Two of these bolts clamp a swivelling vise body to its base, so 3,000 are used a year. Take the underside of the base's circular T-slot lips as datum. The slot has a radius of 57, a throat 14 wide and a room 22 wide and 10.5 high. The bolt comes in from below, through a round 27 mm hole in the slot's floor. Above the datum it passes 10 mm of lip, a 15 mm ear with a 13 mm hole, a 2.5 mm washer and a standard M12 nut 10.8 high. Tightened to 40 N m, it pulls 17 kN. It must slide right round the slot when slack, crossing the entry hole without catching, and must not spin under the spanner. Coolant gets in.

The head has to pass a round hole yet not turn in a slot. A 26 mm disc with two flats 20 apart does both: it clears the 27 mm hole, and the flats meet the walls of the 22 mm room before the head can spin. Its corners reach a radius of 67.5, just inside the slot's outer wall at 68.

The head is 7 high, which leaves 3.5 mm of drop when slack. A 1.5 mm chamfer on its lower edge lifts it over the entry hole's rim, unless the nut is undone by more than about 2.9 turns.

The stack above the head is 38.3 mm, so a 40 mm shank stands 1.7 through the nut. At 17 kN the M12 thread, 84 mm², carries about 200 MPa. C45 tempered to class 8.8 takes that with ample margin. The bolt is turned from bar, the flats are milled, and a 0.8 mm radius under the head eases the stress where it meets the shank.

The part in OpenSCAD (millimetres):

```openscad
// Lock bolt. The origin is under the head, whose flats look along X.

$fn = 96;

M12 = 12;
BOLT_L = 40;
BOLT_CHAMFER = 1.2;
HEAD_D = 26;
HEAD_FLATS = 20;
HEAD_H = 7;
HEAD_ROOT_R = 0.8;
HEAD_CHAMFER = 1.5;  // lifts a slack bolt over the entry's rim

module head() {
    intersection() {
        rotate_extrude()
            polygon([
                [0, -HEAD_H],
                [HEAD_D / 2 - HEAD_CHAMFER, -HEAD_H],
                [HEAD_D / 2, -HEAD_H + HEAD_CHAMFER],
                [HEAD_D / 2, 0],
                [0, 0]
            ]);
        cube([HEAD_FLATS, 2 * HEAD_D, 3 * HEAD_H], center = true);
    }
}

// The shank starts inside the head and flares into the root fillet.
module shank() {
    rotate_extrude()
        polygon(concat(
            [[0, -HEAD_H / 2], [M12 / 2 + HEAD_ROOT_R, -HEAD_H / 2]],
            [for (a = [270 : -7.5 : 180])
                [M12 / 2 + HEAD_ROOT_R + HEAD_ROOT_R * cos(a),
                 HEAD_ROOT_R + HEAD_ROOT_R * sin(a)]],
            [[M12 / 2, BOLT_L - BOLT_CHAMFER],
             [M12 / 2 - BOLT_CHAMFER, BOLT_L],
             [0, BOLT_L]]
        ));
}

union() {
    head();
    shank();
}
```
